A regulator's diaphragm opens its air valve through this part, which carries the valve's rubber and whose tip closes a relief hole. Heights count from the lower edge of the valve seat, with the valve shut.

- Seat: 6 mm hole. The opened valve passes 14 mm²; the stem must leave more than that in the hole.
- Valve rubber: a bonded ring, 7.6 mm outside, resting at −1.7 mm.
- Valve spring: 5.5 mm outside, 4.4 mm inside, pushing up at −2.7 mm with 4 N.
- Upper guide: 3.2 mm bore, from 8 to 13.5 mm.
- Lower guide: 3.3 mm bore, from −11.7 to −14.7 mm; a solid end follows at −15.5 mm.
- Relief seat: 90° cone in acetal, 2.6 mm wide at 14.7 mm, narrowing to a 1.5 mm hole.
- Stroke: 1.2 mm down.
- Air at 1.0 MPa adds 28 N upwards; it is moist.
- 5 to 50 °C; 200,000 a year.

The stem slides in two guides in moist air, so it must neither rust nor stick. Brass does that, and grade C260 is ductile enough to be cold headed: the flange is upset from wire, with hardly any scrap, which counts at 200,000 a year.

A 3 mm shaft leaves π/4 × (6² − 3²) = 21 mm² in the seat's hole, more than the valve's own 14 mm². It carries 28 + 4 = 32 N, or 4.5 MPa. It has 0.1 mm of play all round in the upper guide.

The flange is 7.6 mm wide, like the rubber it backs, and 1 mm thick, which fills the space between rubber and spring. The tail reaches 13.2 mm below the seat. It stands 1.5 mm deep in the lower guide when shut and 2.7 mm when open, and its chamfered end finds the bore at assembly.

The tip is a 90° cone that matches the relief seat. It ends in a 0.8 mm flat, small enough to enter the 1.5 mm hole, so only the cone touches.

The model, in FreeCAD:

```python
"""Valve stem. Z = 0 is the flange's underside, 2.7 mm below the lower edge of the valve seat."""

import FreeCAD as App
import Part
from FreeCAD import Vector

PORT_Z = 93
SEAT_Z = -4.5
LEDGE = 11.8
RELIEF_T = 1.6
RELIEF_CONE = 2.6
STEM_D = 3
STEM_TAIL = 10.5
POPPET_D = 7.6
STEM_FLANGE = 1
DIAPHRAGM_Z = PORT_Z + LEDGE
STEM_Z = PORT_Z + SEAT_Z - 2.7
STEM_APEX = DIAPHRAGM_Z - RELIEF_T + RELIEF_CONE / 2 - STEM_Z


def spin(*corners):
    """Revolves an outline of (diameter, height) about the Z axis."""
    points = [Vector(d / 2, 0, z) for d, z in corners]
    outline = Part.Face(Part.makePolygon(points + points[:1]))
    return outline.revolve(Vector(0, 0, 0), Vector(0, 0, 1), 360)


STEM_OUTLINE = [(0, -STEM_TAIL), (STEM_D - 0.6, -STEM_TAIL), (STEM_D, 0.3 - STEM_TAIL), (STEM_D, 0), (POPPET_D, 0), (POPPET_D, STEM_FLANGE), (STEM_D, STEM_FLANGE),
                (STEM_D, STEM_APEX - STEM_D / 2), (0.8, STEM_APEX - 0.4), (0, STEM_APEX - 0.4)]

stem = spin(*STEM_OUTLINE)

result = stem
Part.show(result)
```
